- Carries the small rocking shafts of a sewing machine; nine in each machine, 2,700 a year.
- Shaft: hardened or tempered steel, ground to 9.96 mm. It rocks up to 14° either way, 4,500 times a minute.
- Seat: a reamed 14.00 mm hole through an iron wall, 14 mm thick at one place and 16 mm or more at the others.
- At the closest place, a collar on the shaft turns 1.1 mm off the wall's face and should run against this part, not the iron.
- Radial load about 300 N, reversing.
- Some shafts carry an O-ring, 7.5 mm bore and 1.5 mm cord, in a groove with a 7.5 mm root. It has to slide into the bore from one end without being cut.
- Oil arrives as splash or by hand.

A rocking shaft never builds a full oil film, so I want a metal that forgives thin oil: phosphor bronze, turned and reamed from bar.

The outside is 14.04 mm, a 0.04 mm press in the seat. Pressing closes the bore a little, so it is reamed in line afterwards to 10 mm, which leaves 0.04 mm of play on the shaft. At 18 mm long it stands 1 mm proud of each side of a 16 mm wall; in the 14 mm wall it is set 1 mm proud on the collar's side, which leaves 3 mm on the other. The collar then runs on bronze with 0.1 mm to spare. The pressure is low: 300 N over 10 × 16.5 mm is 1.8 MPa.

The O-ring measures 10.5 mm across when free and has to enter a 10 mm bore. One end therefore opens to 11.05 mm over a length of 1.5 mm, and that cone squeezes the ring in gently. All nine places get the same part.

The model, in FreeCAD:

```python
"""Shaft bushing."""

import FreeCAD as App
import Part
from FreeCAD import Vector

SHAFT_D = 10
BUSH = 18

outside = 14 + 0.04
lead_in = 1.5  # the lead-in takes an O-ring
c = 0.5

# drawn with the bore that it has once it is pressed in and reamed in line
r, R = SHAFT_D / 2, outside / 2

profile = Part.makePolygon([
    Vector(r, 0, 0),
    Vector(R - c, 0, 0),
    Vector(R, 0, c),
    Vector(R, 0, BUSH - c),
    Vector(R - c, 0, BUSH),
    Vector(r + 0.35 * lead_in, 0, BUSH),
    Vector(r, 0, BUSH - lead_in),
    Vector(r, 0, 0),
])

result = Part.Face(profile).revolve(Vector(0, 0, 0), Vector(0, 0, 1), 360)
Part.show(result)
```
